This is the fixed half of the balance's overload guard. It rides on the cell's moving leg, so its weight is dead load. From the pan's axis, level with the chassis ledge:

- Leg: face 7.5 mm behind, M3 threads 6.5 mm left and right, 9.5 mm up.
- Two guiding leaves: on faces 5 and 45 mm up, M3 screws 26 mm left, 3.5 mm front and rear; they must bend freely.
- Bolt, 6 mm, on the axis: touches no bore; its 8.5 mm head pulls up against a face at 6 mm with 5.8 N.
- Spring, 8 mm outside: stands at 13 mm.
- Lever arms: pass 11 to 12.3 mm left and right, 23 to 34 mm up.
- Saddle: reaches in from the right, to 22 mm right of the axis and, above 36 mm, to 10 mm left.

Worst case: 10.8 N on the pan, 30 mm off centre. 4,000 a year.

Spring, bolt and leaves have to be held past the lever's arms, so the yoke is an L. One arm lies under the lever, and an upright stands outside it on the left.

A 15 mm slice of 40 x 40 x 8 mm aluminium angle has this shape already. The upright's two ends are the leaf seats, 40 mm apart. The slice weighs about 20 g (7,400 mm³ x 0.0027); steel would nearly triple that dead load.

The underside of the arm is cut back by 1 mm. The lower leaf then lies free, and the bolt's head gets its face at 6 mm. The 6.6 mm hole leaves 0.3 mm round the bolt, and the head still bears on a ring almost 1 mm wide.

The arm keeps 7 mm, so 1.8 mm of metal remains above and below the 3.4 mm screw holes. Strength is no issue: 10.8 x 30 = 324 N mm on the 8.4 x 7 mm left beside the bolt hole gives 324 / (8.4 x 7² / 6) = 5 MPa.

The part in OpenSCAD (millimetres):

```openscad
// Overload yoke. The origin lies 30 mm left of the pan's axis and 5 mm above the chassis ledge; x points right, y to the rear, z up.

$fn = 96;
eps = 0.01;

sides = [-1, 1];
thread_d = 3;
thread_pitch = 0.5;
clear_d = 3.4;
angle_l = 40;
angle_t = 8;
angle_relief = 1;
yoke_w = 15;
guard_x = 30;
yoke_screw_x = 6.5;
leaf_screw_y = 3.5;
leaf_thread = 6.5;
guide_free_d = 6.6;

yoke_hole_z = (angle_relief + angle_t) / 2;


// Blind threads; the drill goes three pitches further.
module tapped(d, pitch, depth) {
    core = (d - pitch) / 2;
    drilled = depth + 3 * pitch;
    rotate_extrude()
        polygon([
            [0, -eps], [d / 2, -eps], [d / 2, depth], [core, depth],
            [core, drilled], [0, drilled + core * 0.6]
        ]);
}

module angle_section(w, h, t, relief) {
    polygon([
        [0, 0], [t, 0], [t, relief], [w, relief],
        [w, t], [t, t], [t, h], [0, h]
    ]);
}

module leaf_threads() {
    for (s = sides)
        translate([angle_t / 2, s * leaf_screw_y, 0])
            tapped(thread_d, thread_pitch, leaf_thread);
}

// The leaves are screwed to both ends of its upright; the arm is relieved, so that they lie free.
module guard_angle(width, hole) {
    difference() {
        rotate([90, 0, 0])
            linear_extrude(width, center = true)
                angle_section(angle_l, angle_l, angle_t, angle_relief);
        translate([guard_x, 0, 0])
            cylinder(d = hole, h = angle_t + eps);
        leaf_threads();
        translate([0, 0, angle_l])
            mirror([0, 0, 1])
                leaf_threads();
    }
}

difference() {
    guard_angle(yoke_w, guide_free_d);
    for (s = sides)
        translate([guard_x + s * yoke_screw_x, 0, yoke_hole_z])
            rotate([90, 0, 0])
                cylinder(d = clear_d, h = 2 * yoke_w, center = true);
}
```
